- Body of an eight-channel pipette: it joins the cylinder block below to the motor bridge above and covers the moving plunger.
- Datum: a ledge round the block, 30 x 80 outside, on which the shell stands; z up.
- Above the ledge the block is 23.6 x 73.6. The bridge has the same section, and its cap rests on the shell at z = 170.
- A plunger of 23 x 73 slides inside.
- Both have M3 threads in the 73.6 mm sides and the front. Front: 7.5 right of the middle, z = 36 and 165. Sides: in the middle at z = 36, and at ±19.5 at z = 165.
- A carrier holds the pipette by its left side in one place and its right side in the other.
- Loads: 300 N up from the ledge; 100 N between block and bridge.
- 300 a year.

A straight tube does everything here, so I saw it from 6063 box section, 30 x 80 mm with 3 mm walls, then drill and anodise it. At its nominal size it matches the ledge to within 0.2 mm, and its inside is 0.4 mm larger than the block and 1 mm larger than the plunger each way. Extruded section can be out by about 0.5 mm across the 80 mm, which is more than the play round the block, so a gauge of 23.7 x 73.7 mm must pass through each sawn length before it is drilled.

The sawn length matters most: 170 mm between square ends sets the height of the motor bridge. The 300 N from the ledge presses on 624 mm² of wall, only 0.5 MPa, so the wall is chosen for standing firm under screws and not for strength.

Screw holes are 4 mm for M3. That play lets the screws pull block and bridge hard into the same corner of the tube, which lines them up without a close fit.

There are two holes in the front. The three for the carrier are drilled straight through both sides, so one shell serves the left and the right pipette. The three that stay open on the far side do no harm.

The model, in CadQuery:

```python
"""Pipette shell. z = 0 is the underside of the cylinder block, 12 below the ledge."""

import cadquery as cq


def grid(xs, ys):
    return [(x, y) for x in xs for y in ys]


def pair(half, middle=0):
    return middle - half, middle + half


BODY = (30, 80)
SEAM = 12
SHELL_WALL = 3
SHELL_HOLE = 4
CYLINDER_H = 59
PISTON_PLATE = 4
STROKE = 39
BLOW_OUT = 3
EJECT = 5
DRIVE_Z = CYLINDER_H + 2 * PISTON_PLATE + BLOW_OUT + EJECT
DRIVE_H = 58
BRIDGE_Z = DRIVE_Z + DRIVE_H + STROKE
BRIDGE_LEG = 10
LOW_SCREW, HIGH_SCREW, SHELL_SCREW, MOUNT_SCREW = 48, BRIDGE_Z + BRIDGE_LEG / 2, 7.5, 19.5
MOUNT_HOLES = [(0, LOW_SCREW), *grid(pair(MOUNT_SCREW), [HIGH_SCREW])]


shell = (
    cq.Workplane("XY", origin=(0, 0, SEAM))
    .rect(*BODY)
    .rect(BODY[0] - 2 * SHELL_WALL, BODY[1] - 2 * SHELL_WALL)
    .extrude(BRIDGE_Z + BRIDGE_LEG - SEAM)
)

shell_screws = (
    cq.Workplane("XZ", origin=(0, -BODY[1] / 2, 0))
    .pushPoints(grid([SHELL_SCREW], [LOW_SCREW, HIGH_SCREW]))
    .circle(SHELL_HOLE / 2)
    .extrude(-SHELL_WALL)
)

mount_screws = (
    cq.Workplane("YZ")
    .pushPoints(MOUNT_HOLES)
    .circle(SHELL_HOLE / 2)
    .extrude(BODY[0] / 2, both=True)
)

result = shell.cut(shell_screws).cut(mount_screws)
```
